An upright plate inside a sack gripper's welded steel frame carries one press cylinder. Datum: the cylinder's foot, on its centre line; heights go up.

- The cylinder, 120 mm wide and 175 high, bolts to one face with M8 screws at ±20 mm, heights 55 and 148. It pushes up with 375 N, 27 mm from that face.
- The frame's top plate lies at height 187; its end walls stand 135 mm to front and rear.
- A crank and rod end cross the plate's plane 90 to 130 mm in front, up to height 11. To come off, the rod end slides back until it reaches 70 mm in front.
- Two 8 mm tubes cross 70 mm to the rear, at heights 92 and 105, and an 8 mm cable 96 mm to the rear, at 121.
- Fingers must reach a valve that stands out to 89 mm at the rear, height 166.
- Keep it light. 200 a year.

The plate has to hold a cylinder and let a linkage, tubes and a hand past. Flat S235, laser-cut and welded to the top plate and both end walls, does this without a bend.

The cylinder's push gives 375 N × 29.5 mm = 11 N·m about the plate's middle. The weakest level, across three openings, keeps 150 mm of width; at 5 mm thick that is 18 MPa.

The front foot is cut away from 64 mm outward and 26 mm high, which leaves 15 mm over the crank and lets the rod end slide off. A 38 × 76 mm window at the rear passes the two tubes. A matching one at the front saves 0.1 kg. The 44 × 72 mm opening behind takes the cable and gives fingers their way to the valve. Four 9 mm holes take the M8 screws.

The model, in CadQuery:

```python
"""Right inner wall, drawn lying flat: X runs to the rear, Y up from the cylinder's foot, Z away from the cylinder.

Frame heights, such as FRAME_TOP, count from 295 mm below that foot.
"""

import cadquery as cq

CLEARANCE = {4: 4.5, 5: 5.5, 6: 6.6, 8: 9, 10: 11}
FRAME_Y = 140
FRAME_TOP = 482
WALL = 5
INSIDE_Y = FRAME_Y - WALL
INNER_FOOT = 295
INNER_WINDOW_Y, INNER_WINDOW_Z, INNER_WINDOW = 57, 374, (38, 76, 12)
LINK_GAP_Y, LINK_GAP_TOPS = -64, (321, 390)  # way for the cranks and the tie rod, right and left
HOSE_WAY_Y, HOSE_WAY_Z, HOSE_WAY = 106, 435, (44, 72, 10)  # also the fingers' way to the upper flow valve
GUIDED_Z = INNER_FOOT
GUIDED_SCREWS = [(s * 20, z) for z in (55, 148) for s in (1, -1)]  # a driver reaches both rows over the claw's pivot shaft, whose top is 43 above the cylinder's foot


def windows(points, width, height, radius):
    """Round-cornered blocks, as thick as the wall, to cut from it."""
    return cq.Workplane("XY").pushPoints(points).rect(width, height).extrude(WALL).edges("|Z").fillet(radius)


gap_top = LINK_GAP_TOPS[0]

high, gap = FRAME_TOP - INNER_FOOT, gap_top - INNER_FOOT
wall = (
    cq.Workplane("XY")
    .polyline([(INSIDE_Y, 0), (INSIDE_Y, high), (-INSIDE_Y, high), (-INSIDE_Y, gap), (LINK_GAP_Y, gap), (LINK_GAP_Y, 0)])
    .close()
    .extrude(WALL)
    .edges(cq.selectors.NearestToPointSelector((LINK_GAP_Y, gap, WALL / 2)))
    .fillet(HOSE_WAY[2])
    .cut(windows([(s * INNER_WINDOW_Y, INNER_WINDOW_Z - INNER_FOOT) for s in (1, -1)], *INNER_WINDOW))
    .cut(windows([(HOSE_WAY_Y, HOSE_WAY_Z - INNER_FOOT)], *HOSE_WAY))
    .faces(">Z")
    .workplane(origin=(0, 0, 0))
    .pushPoints([(y, z + GUIDED_Z - INNER_FOOT) for y, z in GUIDED_SCREWS])
    .hole(CLEARANCE[8])
)

result = wall
```
